Outline and drilling of a pedal's circuit board, please. It hangs under three pots inside the housing. Datum: the housing's centre, y away from the player.

Pot legs, 1 mm thick, come down in rows of three at 5 mm pitch, centred on (±18.5, 17) and (0, 28.5). The cans, 16.5 mm across, sit 2 mm above the board at (±18.5, 33) and (0, 12.5). Lamp leads, 0.7 mm, are at (±1.27, 45).

Toggles at (±21, 9), with cases 5.1 x 8.1 mm, hang down to the board's level and are fitted from below with 8 mm washers on. Five wires run to them and eight toward the player, all soldered by hand.

Walls stand at x ±27.5 and y 53.5, with 3.5 mm radius posts at (±25, 51). Audio plugs sweep the space up to y -1.8. Dry indoor use; 3,000 a year.

Glass epoxy, 1.6 mm thick, is stiff enough to hang from nine soldered legs, and the board supplier drills and routs it in one job.

The board spans 51 mm across and runs from y 4.5 to 49, which clears the walls by 2 mm and stays out of the plugs' way. Its far corners are cut off by 5 mm and pass the posts with about 1 mm to spare. The near corners are cut away beyond x ±16, up to y 15. Each toggle then comes up past the board with its washer on, and its lugs stay open to the iron.

Holes are 0.3 mm larger than the leads: 1.3 mm for pot legs and 1 mm for the lamp. The 13 wire holes are 1 mm. They lie at least 2.6 mm outside the cans' outlines, so a trimmed wire end can't touch one.

The model, in CadQuery:

```python
"""Board."""

import cadquery as cq

POTS = {"Volume": (-18.5, 33, -1), "Tone": (0, 12.5, 1), "Drive": (18.5, 33, -1)}  # x, y, the legs' way along y
TOGGLES = {"Boost": (-21, 9, 1), "Mode": (21, 9, -1)}  # x, y, lever toward (1) or from (-1) the player
TOGGLES_AT = [at[:2] for at in TOGGLES.values()]
LAMP_AT = (0, 45)
POT_REACH = 16
POT_PITCH = 5
PIN_PITCH = 2.54
PIN_D = 0.7
LEG_D = 1
BOARD_W = 51
BOARD_Y = (4.5, 49)
BOARD_T = 1.6
NOTCH = 5
BAY_X, BAY_Y, BAY_R = 16, 15, 1  # the near corners are cut away for the toggles
LEAD_PLAY = 0.3
WIRE_HOLE = 1
INNER_X, OUTER_X, EARTH_Y, LIVE_Y, TOGGLE_WIRE_Y = 11, 14, 6.5, 9.5, 21  # wire holes lie clear of the pots' cans
PADS = {  # reference: hole, places
    **{f"RV{n}": (LEG_D + LEAD_PLAY, [(x - k * way * POT_PITCH, y + way * POT_REACH) for k in (-1, 0, 1)])
       for n, (x, y, way) in enumerate(POTS.values(), 1)},
    "SW1": (WIRE_HOLE, [(TOGGLES_AT[0][0] + k * PIN_PITCH, TOGGLE_WIRE_Y) for k in (-1, 0)]),  # near lug, common
    "SW2": (WIRE_HOLE, [(TOGGLES_AT[1][0] - k * PIN_PITCH, TOGGLE_WIRE_Y) for k in (-1, 0, 1)]),  # near lug, common, far lug
    "D1": (PIN_D + LEAD_PLAY, [(LAMP_AT[0] + k * PIN_PITCH / 2, LAMP_AT[1]) for k in (-1, 1)]),
    "J1": (WIRE_HOLE, [(OUTER_X, LIVE_Y), (INNER_X, EARTH_Y)]),  # supply: plus, earth
    "J2": (WIRE_HOLE, [(-OUTER_X, LIVE_Y), (-INNER_X, EARTH_Y), (-INNER_X, LIVE_Y), (INNER_X, LIVE_Y)]),  # footswitch: out, earth, lamp, in
    "J3": (WIRE_HOLE, [(OUTER_X, EARTH_Y)]),  # input sleeve
    "J4": (WIRE_HOLE, [(-OUTER_X, EARTH_Y)]),  # output sleeve
}

bays = (
    cq.Workplane("XY")
    .pushPoints([(-BOARD_W / 2, BOARD_Y[0]), (BOARD_W / 2, BOARD_Y[0])])
    .rect(BOARD_W - 2 * BAY_X, 2 * (BAY_Y - BOARD_Y[0]))
    .extrude(BOARD_T)
    .edges("|Z")
    .fillet(BAY_R)
)

board = (
    cq.Workplane("XY")
    .moveTo(0, sum(BOARD_Y) / 2)
    .rect(BOARD_W, BOARD_Y[1] - BOARD_Y[0])
    .extrude(BOARD_T)
    .edges("|Z and >Y")
    .chamfer(NOTCH)  # clears the corner posts
    .cut(bays)
)
for d, places in PADS.values():
    board = board.pushPoints(places).circle(d / 2).cutBlind(BOARD_T)

result = board
```
